This is the turning head of a 165 kg robot arm in an oily press shop, 1,500 a year. Measured from the swing axis at floor level (x forward, y left, z up), it sits on a reducer output at z = 283 (400 mm pilot, ten M16 on 352), over a 255 mm gear reaching z = 325 and round a 90 mm cable tube ending at z = 352. It carries the swing motor at (−48, 149, 380), the shoulder reducer at (285, −60, 650) with a 320 mm pilot and sixteen M12 on 348, its motor at y = 85 on the same axis (both motors: 114.3 mm pilot, four M12 on 200), and a 330 mm wide balancer in 75 mm bearings about (−310, −200, 635). The balancer pulls 28 kN, the shoulder drive peaks at 11 kN m, and the head must push a stop lever whose tip lies 345 mm from the swing axis at z = 309 to 334. It also carries the shoulder's two stop buffers, 72 × 40 mm and 36 mm thick: the lower arm's 40 mm wide dog, 231 mm from the shoulder axis, meets them 1° past the arm's range of 60° back and 76° forward of upright.

The balancer pulls between its bearings and the shoulder, so one casting carries both, and the 28 kN needs no bolted joint between them. Ductile iron, sand-cast round cores, suits the large closed shapes; most faces to be machined have 3 mm of stock.

A cored room of 264 mm leaves 4.5 mm round the gear. The shoulder stands on a hollow pedestal. Its motor pilot is bored from the reducer's side in one set-up with the reducer seat, because the motor's shaft plugs straight into the reducer.

Two brackets, 336 mm apart inside, hold the balancer's bearings. The outer one overhangs the turntable, so an arched strut 150 mm wide carries it. A 40 mm wide nose reaches out to 393 mm and overlaps the lever by 48 mm; its corners are bevelled to lie flat on the lever. Three 8 mm holes, used to clamp the casting for machining, later drain the tray.

CAD program (build123d, mm):

```python
"""Head."""

import math
from collections import namedtuple
from functools import cache
from build123d import *

J2_X, J2_Z = 285, 650
STOCK = 3
EDGE = 0.5  # lead-in of turned edges
BACKLASH = 0.08  # a gear; the swing pair here runs at 12 m/s, so it is bought with ground teeth
PITCH = {3: 0.5, 4: 0.7, 5: 0.8, 6: 1, 8: 1.25, 10: 1.5, 12: 1.75, 16: 2, 20: 2.5}
TOOLING = 8  # holes by which castings are screwed to the machine's table
PLUG, PLUG_PITCH, PLUG_THREAD = 12, 1.5, 9
REAM_STOCK, REAM_SHORT = 0.3, 0.5  # what the drill leaves on a reamed diameter, and how much deeper it goes
DOWEL = (8, 16)
ZERO_HOLE = (6, 8)
X = Vector(1, 0, 0)
Y = Vector(0, 1, 0)
Drilled = namedtuple("Drilled", "at way d deep tap pitch thread ream", defaults=[0, 0, 0, False])  # from its mouth, against way
Seat = namedtuple("Seat", "at way d deep cored fit lead", defaults=[0, False, 0])  # a round cut from its floor, along way
Flat = namedtuple("Flat", "plane w h deep")  # a milled pad
Gear = namedtuple("Gear", "module teeth start face backlash", defaults=[BACKLASH])
Key = namedtuple("Key", "w h length sunk")
Bearing = namedtuple("Bearing", "bore outside width")
Groove = namedtuple("Groove", "plane clip")  # from the plane along its normal
Buffer = namedtuple("Buffer", "w h t corner screw grip screws")


def plan(z):
    return Plane.XY.offset(z)


def side(y):
    """Seen from the near side: across is x, up is z."""
    return Plane.XZ.offset(-y)


def cross(x, z=0):
    """Seen from the front: across is y, up is z."""
    return Plane((x, 0, z), Y, X)


def moved(plane, u, v=0):
    return Plane(plane.from_local_coords((u, v)), plane.x_dir, plane.z_dir)


def behind(plane):
    """The same plane seen from its other side; across stays, so up turns over."""
    return Plane(plane.origin, plane.x_dir, -plane.z_dir)


def rearward(plane, spots):
    """A plane seen from its other side, with its spots."""
    return behind(plane), [(u, -v) for u, v in spots]


def polar(r, angle):
    return r * math.cos(math.radians(angle)), r * math.sin(math.radians(angle))


def ring(count, r, start=0):
    return [polar(r, start + 360 * k / count) for k in range(count)]


def corners(w, h):
    return [(u * w / 2, v * h / 2) for u, v in ((1, 1), (-1, 1), (-1, -1), (1, -1))]


def through(plane, spots, d, deep):
    return [Drilled(plane.from_local_coords(s), plane.z_dir, d, deep) for s in spots]


def tapped(plane, spots, m, thread, pitch=0, deep=0):
    pitch = pitch or PITCH[m]
    return [Drilled(plane.from_local_coords(s), plane.z_dir, round(m - pitch, 1), deep or thread + 3 * pitch, m, pitch, thread) for s in spots]


def reamed(plane, spots, d, deep):
    return [Drilled(plane.from_local_coords(s), plane.z_dir, d, deep, ream=True) for s in spots]


def faced(plane, d, cored=0, deep=STOCK):
    return [Seat(plane.origin, plane.z_dir, d, deep, cored)]


def bored(plane, d, deep, cored=None, lead=EDGE):
    """A fitting seat with a lead-in, from its mouth on the plane: H7."""
    return [Seat(plane.origin - plane.z_dir * deep, plane.z_dir, d, deep, d - 2 * STOCK if cored is None else cored, True, lead)]


def plugged(plane, deep):
    """A grease way with the thread for its plug."""
    return tapped(plane, [(0, 0)], PLUG, PLUG_THREAD + 3, PLUG_PITCH, deep)


def dowelled(plane, spots, play=0):
    """The hole for half of the dowel that clocks a joint."""
    return reamed(plane, spots, DOWEL[0] + play, DOWEL[1] / 2 + 1)


def zero_hole(centre, way, r):
    """Each link has one beside its joint; at the joint's zero a two-pin gauge enters both."""
    return reamed(Plane(Vector(centre) + way * r, z_dir=way), [(0, 0)], *ZERO_HOLE)


def stop_seat(plane, angle, along, aside):
    """A buffer's seat that looks at the ray at this angle on the plane, from so far to its left."""
    ray = plane.from_local_coords(polar(1, angle)) - plane.origin
    left = plane.z_dir.cross(ray)
    return Plane(plane.origin + ray * along + left * aside, ray, left * -aside)


B_32009 = Bearing(45, 75, 20)
STOP_BUFFER, ELBOW_BUFFER = (Buffer(*size, 3, 6, 4, [(-16, 0), (16, 0)]) for size in ((72, 40, 36), (58, 44, 50)))  # crushed to half, they still stand clear of their screws
OVERRUN = 1  # J1 to J3 meet their buffers about so many degrees past their ranges
RIM_BUFFER = Buffer(130, 54, 28, 8, 8, 8, [(-40, 0), (40, 0)])  # fenders on the head's rim and under the forearm's root
Motor = namedtuple("Motor", "square flange stack brake pilot circle screw shaft reach collar key rotor socket")
MOTOR_5KW = Motor(180, 18, 175, 50, 114.3, 200, 12, 35, 79, 35, Key(10, 8, 36, 5), 100, 40)
MOTOR_CORE = MOTOR_5KW.pilot - 2 * STOCK
Reducer = namedtuple("Reducer", "pilot rim hub face screw screws")
J1_UNIT = Reducer(410, 476, 400, 126, 16, ring(16, 222, 3))
J2_UNIT = Reducer(320, 376, 290, 44, 12, ring(16, 174, 11.25))


def motor_bore(seat, wall):
    """The pilot of a motor that plugs into its reducer is bored through the wall from the reducer's side, in one set-up with the reducer's seat."""
    return bored(behind(seat.offset(-wall)), MOTOR_5KW.pilot, wall + STOCK + 1, lead=0) + [Seat(seat.offset(-1).origin, seat.z_dir, MOTOR_5KW.pilot, 1, MOTOR_5KW.pilot, lead=EDGE)]


BASE_TOP = 157
STOP_FLOOR = 300
STOP_SWING = 33
J1_FACE = BASE_TOP + J1_UNIT.face
CENTRE_GEAR, J1_PINION = Gear(2.5, 100, 0, 22), Gear(2.5, 25, 0, 26)
J1_MOTOR_ANGLE = 108
J1_MOTOR_Z = 380
J1_MOTOR_AT = polar(CENTRE_GEAR.module * (CENTRE_GEAR.teeth + J1_PINION.teeth) / 2, J1_MOTOR_ANGLE)
J1_MOTOR = moved(plan(J1_MOTOR_Z), *J1_MOTOR_AT)
J1_OUTPUT_SCREWS = ring(10, 176, J1_MOTOR_ANGLE + 18)
J1_DOWEL = [polar(176, J1_MOTOR_ANGLE + 180)]
TUBE_D, TUBE_TOP = 90, 352
BALANCER_Y, TRUNNION = -200, (-310, 635)
BRACKET_IN = 168
BRACKET_OUT = 200
COVER_SCREWS = ring(4, 50, 45)
LIP_R, LIP_Z, FLOOR_Z, RIM_R, RIM_Z = 340, 288, 306, 304, 385
J2_SEAT, SHOULDER_Y, SHOULDER_R, J2_MOTOR_Y = -60, -45, 254, 85
J2_AT = (J2_X, J2_Z)
J2_CASE, J2_MOTOR = moved(side(J2_SEAT), *J2_AT), behind(moved(side(J2_MOTOR_Y), *J2_AT))
DOG_HOLES = [polar(230, 15 * k - 2) for k in range(6)]
NEAR_BRACKET = [(-486, 707, 72), (-250, 707, 14), (-205, 650, 14), (-67, 650, 14), (-6, 572, 14), (-6, 427, 8), (-175, 427, 20), (-222, 448, 20)]
FAR_BRACKET = [(-486, 707, 72), (-302, 707, 8), (-292, 747, 10), (-264, 744, 10), (-258, 690, 16), (120, 690, 8), (120, 296, 8), (-255, 296, 8), (-255, 480, 60)]  # with its lug
BRACKET_ROOT = [(-398, 429), (-398, 540), (-370, 540), (-354, 520, 10), (-340, 466, 60), (-302, 416, 60), (-232, 380, 30), (-150, 350), (-150, 298), (-268, 298), (-300, 352, 30)]
ROOT_X, ROOT_W, NOSE_R, NOSE_W = -10, 150, 393, 40
NOSE_BEVEL = polar(10, STOP_SWING + OVERRUN)  # it lies flat on the stop lever
ROOT_ARCH = [(190, 290), (276, 290), (276, 350, 14), (190, 316)]  # the strut bridges the tray from the rim to the gear hub
PEDESTAL = [(110, 296), (322, 296), (336, 412, 40), (404, 468), (285, 600), (110, 560)]
BRACKET_PAD_Y = -418
BRACKET_PADS = [((-187, 611), 102, 58), ((-177, 526), 118, 42), ((-122, 478), 84, 84)]
BRACKET_PAD_HOLES = [(-225, 606), (-150, 606), (-222, 526), (-132, 526)]
BRACKET_MARKS, LUG_HOLES = [(-62, 630), (-20, 505)], [(325, 909), (362, 906)]
SPARE_THREADS = [*(moved(side(BALANCER_Y - BRACKET_OUT + 2), *at) for at in BRACKET_MARKS), Plane((372.5, 0, 304), Y, (4, 0, -41))]  # on the bracket and under the nose; screws keep them clean
HEAD_BRACKET_SCREWS = [(-122 + u, 478 + v) for u, v in corners(58, 64)]
TRUNNION_SIDES = [Plane((TRUNNION[0], BALANCER_Y + s * BRACKET_OUT, TRUNNION[1]), X, s * Y) for s in (-1, 1)]
RIM_PADS = [Plane((*polar(RIM_R + 2, a), FLOOR_Z + 32), Vector(*polar(1, a + 90)), Vector(*polar(1, a))) for a in (-136, 136)]
J2_RANGE = (-60, 76)
DOG_R = 231
DOG_W = 40
DOG_ANGLE = 182
J2_ZERO = X.rotate(Axis.Y, -150)
J2_STOPS = [stop_seat(moved(side(-77), *J2_AT), DOG_ANGLE - lean + way * OVERRUN, DOG_R, way * (DOG_W / 2 + STOP_BUFFER.t)) for lean, way in zip(J2_RANGE, (1, -1))]
J2_BLOCK = [(-37, 0), (37, 0), (37, 14), (-4, 52), (-37, 52)]  # outward along a seat, and behind it
HEAD_PLUGS = [moved(plan(348), *polar(104, 168)), moved(J2_MOTOR.offset(-17), 0, 140)]
HEAD_SEATS = [*faced(behind(plan(J1_FACE - 5)), 440, 264), *bored(behind(plan(J1_FACE - 5)), J1_UNIT.hub, 5, 264),
              *faced(behind(plan(TUBE_TOP - 21)), 104, 84, 1), *bored(behind(plan(TUBE_TOP - 21)), TUBE_D, 18),
              *faced(J1_MOTOR, 250, 78), *bored(J1_MOTOR, MOTOR_5KW.pilot, 7, 78),
              *faced(J2_CASE, 386, J2_UNIT.pilot - 2 * STOCK), *bored(J2_CASE, J2_UNIT.pilot, 32),
              *faced(J2_MOTOR, 244, MOTOR_CORE), *motor_bore(J2_MOTOR, 35),
              *[s for p in TRUNNION_SIDES for s in faced(p, 132, 69) + bored(p, B_32009.outside, 33)],
              *[Flat(moved(side(BRACKET_PAD_Y), *at), w + 4, h + 4, STOCK) for at, w, h in BRACKET_PADS]]
HEAD_HOLES = (tapped(behind(plan(J1_FACE)), [(u, -v) for u, v in J1_OUTPUT_SCREWS], 16, 34) + tapped(J2_CASE, J2_UNIT.screws, 12, 24)
              + [h for p in (J1_MOTOR, J2_MOTOR) for h in tapped(p, ring(4, MOTOR_5KW.circle / 2, 45), 12, 20)]
              + tapped(moved(side(SHOULDER_Y), *J2_AT), DOG_HOLES, 16, 25) + [h for p in TRUNNION_SIDES for h in tapped(p, COVER_SCREWS, 6, 12)]
              + tapped(side(BRACKET_PAD_Y), BRACKET_PAD_HOLES, 10, 18) + tapped(side(BRACKET_PAD_Y), HEAD_BRACKET_SCREWS, 8, 14)
              + [h for p in RIM_PADS for h in tapped(p, RIM_BUFFER.screws, 8, 14)] + [h for p in J2_STOPS for h in tapped(p, STOP_BUFFER.screws, 6, 13)]
              + [h for p in HEAD_PLUGS for h in plugged(p, 19)] + [h for p in SPARE_THREADS for h in tapped(p, [(0, 0)], 6, 12)]
              + dowelled(*rearward(plan(J1_FACE), J1_DOWEL)))
HEAD_ZEROS = zero_hole((0, 0, (LIP_Z + FLOOR_Z) / 2), Y, LIP_R) + zero_hole((J2_X, SHOULDER_Y + 12, J2_Z), J2_ZERO, SHOULDER_R)
HEAD_HOLDS = (through(plan(FLOOR_Z), [polar(250, a) for a in (-55, 55, 150)], TOOLING, FLOOR_Z - LIP_Z)  # these also drain the tray
              + through(side(SHOULDER_Y), LUG_HOLES, TOOLING, 25) + through(side(BALANCER_Y + BRACKET_IN), [(-286, 728), (-20, 668)], TOOLING, 24))


def corner_runs(points):
    """Start, middle, end and radius of the arc at each corner of a closed outline."""
    runs = []
    for a, b, c in zip([points[-1], *points], points, [*points[1:], points[0]]):
        at, r = Vector(*b[:2]), b[2] if len(b) > 2 else 0
        u, v = (Vector(*a[:2]) - at).normalized(), (Vector(*c[:2]) - at).normalized()
        half = math.radians(u.get_angle(v)) / 2
        runs.append((at + u * r / math.tan(half), at + (u + v).normalized() * r * (1 / math.sin(half) - 1) if r else at, at + v * r / math.tan(half), r))
    return runs


def rounded(points):
    """A closed outline; a third number rounds that corner."""
    runs = corner_runs(points)
    face = Face(Wire([Edge.make_three_point_arc(a, b, c) for a, b, c, r in runs if r] + [Edge.make_line(a[2], b[0]) for a, b in zip(runs, [*runs[1:], runs[0]])]))
    return face if face.normal_at().Z > 0 else -face


def sketch(plane, *outlines, circles=(), boxes=()):
    """Outlines, circles (u, v, diameter) and boxes (u, v, width, height, corner) as one face."""
    with BuildSketch() as s:
        for points in outlines:
            add(rounded(points))
        for u, v, d in circles:
            with Locations((u, v)):
                Circle(d / 2)
        for u, v, w, h, r in boxes:
            with Locations((u, v)):
                RectangleRounded(w, h, r) if r else Rectangle(w, h)
    return plane * s.sketch


def slab(face, amount, edge=0, both=False):
    """An extrusion whose far edges, or both ends' edges, are rounded."""
    with BuildPart() as p:
        extrude(face, amount)
        if edge:
            ends = p.faces().filter_by(GeomType.PLANE).sort_by(Axis(face.center(), face.faces()[0].normal_at() * amount))
            fillet(ends[-1].edges() + (ends[0].edges() if both else []), edge)
    return p.part


def boss(plane, d, amount, edge=0, at=(0, 0)):
    return slab(sketch(plane, circles=[(*at, d)]), amount, edge)


def blend(solids, radius):
    """Adds to the piece being built, with a fillet along the seam."""
    add(solids)
    fillet(edges(Select.NEW), radius)


def spun(points, plane=Plane.XY):
    """A solid of revolution from (radius, height) about the plane's normal."""
    return plane * Solid.revolve(Plane.XZ * rounded(points), 360, Axis.Z)


def cutter(cut):
    """The room that a seat, pad, groove or hole takes out."""
    if isinstance(cut, Flat):
        return Solid.make_box(cut.w, cut.h, cut.deep + 0.5, moved(cut.plane, -cut.w / 2, -cut.h / 2))
    if isinstance(cut, Groove):
        floor, mouth = cut.clip.groove / 2, cut.clip.d - cut.clip.groove / 2
        return spun([(floor, 0), (mouth, 0), (mouth, cut.clip.width), (floor, cut.clip.width)], cut.plane)
    plane, r = Plane(cut.at, z_dir=cut.way), cut.d / 2
    if isinstance(cut, Seat):
        mouth = [(r, cut.deep - cut.lead), (r + cut.lead, cut.deep)] if cut.lead else [(r, cut.deep + 0.5)]
        return spun([(0, 0), (r, 0), *mouth, (0, mouth[-1][1])], plane)
    wall = [(cut.tap / 2, 0), (cut.tap / 2, -cut.thread), (r, -cut.thread), (r, -cut.deep)] if cut.tap else [(r, 0), (r, -cut.deep)]
    wall += [(r - REAM_STOCK / 2, -cut.deep), (r - REAM_STOCK / 2, -cut.deep - REAM_SHORT)] * cut.ream
    return spun([(0, 0), *dict.fromkeys(wall), (0, wall[-1][1] - 0.6 * wall[-1][0])], plane)


def machined(blank, *lists):
    """The blank with its seats, pads and holes."""
    with BuildPart() as p:
        add(blank)
        for cuts in lists:
            large = [c for c in cuts if isinstance(c, Flat) or isinstance(c, Seat) and (c.d > 26 or c.fit)]
            for cut in large:
                add(cutter(cut), mode=Mode.SUBTRACT)
            if small := [cutter(c) for c in cuts if not any(c is other for other in large)]:
                add(small, mode=Mode.SUBTRACT)
    return p.part


def stop_block(corners_at, y0, y1):
    """The block behind the buffers' seats on J2 or J3."""
    return slab(sketch(side(y0), [(p.X, p.Z) for p in corners_at]), y0 - y1)


@cache
def head_casting():
    low = J1_FACE - 5 - STOCK
    shoulder = moved(side(0), *J2_AT)
    near, far = BALANCER_Y - BRACKET_IN, BALANCER_Y + BRACKET_IN
    with BuildPart() as p:
        # turntable: lip, rim wall, tray and gear hub
        add(spun([(0, low), (214, low), (222, LIP_Z), (LIP_R, LIP_Z, 4), (LIP_R, FLOOR_Z, 5), (RIM_R + 2, FLOOR_Z, 12), (RIM_R, RIM_Z, 6), (RIM_R - 16, RIM_Z, 6),
                  (RIM_R - 18, FLOOR_Z, 10), (204, FLOOR_Z, 8), (200, 334, 8), (152, 334, 6), (148, 348, 6), (0, 348)]))
        blend(slab(sketch(J1_MOTOR.offset(-80), boxes=[(0, 0, 180, 180, 14)]), 80 + STOCK), 4)
        for pad in RIM_PADS:
            add(slab(sketch(pad, boxes=[(0, 0, RIM_BUFFER.w, RIM_BUFFER.h + 16, 4)]), -26))
        blend(slab(sketch(side(NOSE_W / 2), [(300, 298), (352, 302), (NOSE_R, 306, 4), (NOSE_R, 332, 4), (300, 344)]), NOSE_W, 3, both=True), 6)
        for way in (-1, 1):
            bevel = [(NOSE_R + u * NOSE_BEVEL[0], way * (NOSE_W / 2 + v * NOSE_BEVEL[1])) for u, v in ((1, -2), (1, 1), (-2, 1))]
            add(slab(sketch(plan(STOP_FLOOR), bevel), 40), mode=Mode.SUBTRACT)
        blend(Rot(0, 0, -30) * slab(sketch(plan(FLOOR_Z - 4), boxes=[(316, 0, 42, 64, 4)]), 38, 3), 6)
        add(Rot(0, 0, -30) * slab(sketch(plan(FLOOR_Z + 30), boxes=[(310, 8, 30, 36, 3)]), 22, 2))
        # shoulder: pedestal, reducer housing and the flange for the stop dogs
        blend(slab(sketch(side(66), PEDESTAL), 66 - SHOULDER_Y - 2, 5, both=True), 4)
        add(slab(sketch(side(46), [(130, 352, 10), (300, 330, 10), (318, 410, 10), (350, 450, 5), (130, 470, 10)]), 66), mode=Mode.SUBTRACT)
        add(slab(sketch(side(-30), [(228, 298), (322, 298), (352, 350, 20), (352, 436, 10), (262, 428, 20), (236, 398, 20)]), 80, 8))
        add([stop_block([seat.from_local_coords((u, 0, -back)) for u, back in J2_BLOCK], SHOULDER_Y + 6, -98) for seat in J2_STOPS])
        add([boss(side(-115), 76, -74, at=(296, 378)), boss(side(-50), 48, -130, at=(286, 378))], mode=Mode.SUBTRACT)
        add(slab(sketch(side(-100), boxes=[(342, 402, 14, 40, 2)]), 14))
        add(spun([(0, -J2_SEAT + STOCK), (191, -J2_SEAT + STOCK), (192, -SHOULDER_Y + 8), (206, -SHOULDER_Y + 8, 3), (207, -SHOULDER_Y), (SHOULDER_R, -SHOULDER_Y, 4), (SHOULDER_R, 20, 4),
                  (184, 20, 12), (180, -68, 16), (122, -68, 4), (118, -J2_MOTOR_Y - STOCK), (0, -J2_MOTOR_Y - STOCK)], shoulder)
            - slab(sketch(shoulder.offset(-30), [(200, -196), (146, -162, 6), (96, -204, 80), (20, -222), (20, -300), (200, -300)]), 80))
        add(slab(sketch(side(SHOULDER_Y + 25), [(305, 880), (376, 870), (376, 924, 3), (366, 924, 2), (357, 916, 5), (347, 924, 2), (305, 924, 4)]), 25))
        add(slab(sketch(shoulder.offset(22), [(140, -150), (156, -158), (192, -186, 5), (236, -122, 150), (251, -74, 5), (212, -28, 4), (196, -70), (172, -116)]), 56, 3))
        # trunnion brackets
        add(slab(sketch(side(near), NEAR_BRACKET), BRACKET_OUT - BRACKET_IN - 2, 5, both=True))
        add(slab(sketch(cross(ROOT_X), BRACKET_ROOT), -ROOT_W, 4, both=True) - spun(ROOT_ARCH))
        for at, w, h in BRACKET_PADS:
            blend(slab(sketch(side(near - 20), boxes=[(*at, w, h, 5)]), near - 20 - BRACKET_PAD_Y + STOCK), 2.5)
        add(slab(sketch(side(far + 24), FAR_BRACKET), 24, 5, both=True) - slab(sketch(side(far + 30), [(-195, 326, 20), (76, 326, 20), (76, 620, 40), (-195, 620, 40)]), 36))
        for face in TRUNNION_SIDES:
            add(boss(face.offset(-20), 126, 20 + STOCK))
            add(boss(face.offset(STOCK), B_32009.outside - 2 * STOCK, -40), mode=Mode.SUBTRACT)
        # cored rooms: J1 gears, cable tube, J2 reducer
        add(spun([(0, low), (132, low), (132, 330, 5), (TUBE_D / 2 - STOCK, 330), (TUBE_D / 2 - STOCK, 352), (0, 352)]), mode=Mode.SUBTRACT)
        add(boss(J1_MOTOR.offset(STOCK), 78, low - J1_MOTOR_Z - STOCK), mode=Mode.SUBTRACT)
        add(spun([(0, -J2_SEAT + STOCK), (J2_UNIT.pilot / 2 - STOCK, -J2_SEAT + STOCK), (J2_UNIT.pilot / 2 - STOCK, 32), (164, 22), (164, -50, 10),
                  (MOTOR_CORE / 2, -50), (MOTOR_CORE / 2, -J2_MOTOR_Y - STOCK), (0, -J2_MOTOR_Y - STOCK)], shoulder), mode=Mode.SUBTRACT)
    return p.part


result = machined(head_casting(), HEAD_SEATS, HEAD_HOLES + HEAD_ZEROS + HEAD_HOLDS)
```
